Two upright members stand at the front corners of a steriliser's cabinet, between its steel floor and its worktop. Heights are from the top of that floor.

Requirements:
- The worktop's underside is at 925.5 mm.
- Side rails are welded to the post's outer side, 12.5 mm from its centreline: one ends level with the top, another is centred at 655 mm. A cross rail 40 mm high meets the inner side, also 12.5 mm from the centreline, at the top.
- A 1.2 mm panel lies on the front face. Three 4.8 mm tapping screws hold it, on the centreline at 127, 469 and 811 mm.
- Load: 500 N from a person leaning on the worktop's side edge, 36 mm outside the centreline, and 142 N from a lid strut, 21.5 mm inside it.
- Damp room, wiped often.
- 600 a year.

The rails fix the width at 25 mm, and square tube gives them flat faces to weld to. I take 25 × 25 × 2 mm S235, sawn square to 925.5 mm and powder coated with the frame.

The load is small for this section. 500 N at 36 mm gives 18 Nm, or 15 MPa on a section modulus of about 1,230 mm³, and direct compression adds under 4 MPa. The wall is therefore chosen for welding and for the screws: 2 mm gives a tapping screw something to cut into.

The three pilot holes are 3.8 mm and go through the front wall only. The other three faces stay whole. Everything else is welded on, so the post needs no further machining, and the same piece serves left and right.

The model, in CadQuery:

```python
"""Front post."""

import cadquery as cq

DECK_Z = 1030
DECK_T = 1.5
DECK_UNDER = DECK_Z - DECK_T
BASE_Z = 100
BASE_T = 3
FLOOR_Z = BASE_Z + BASE_T
TUBE = 25
TUBE_WALL = 2
TUBE_R = 3
PANEL_SCREW_Z = (230, 572, 914)
PILOT = 3.8


def square_tube(w, h, length):
    bore = (
        cq.Workplane("XY")
        .rect(w - 2 * TUBE_WALL, h - 2 * TUBE_WALL)
        .extrude(length)
        .edges("|Z")
        .fillet(TUBE_R - TUBE_WALL)
    )
    return cq.Workplane("XY").rect(w, h).extrude(length).edges("|Z").fillet(TUBE_R).cut(bore)


post = (
    square_tube(TUBE, TUBE, DECK_UNDER - FLOOR_Z)
    .copyWorkplane(cq.Workplane("XZ", origin=(0, -TUBE / 2, 0)))
    .pushPoints([(0, z - FLOOR_Z) for z in PANEL_SCREW_Z])
    .hole(PILOT, TUBE_WALL)
)

result = post
```
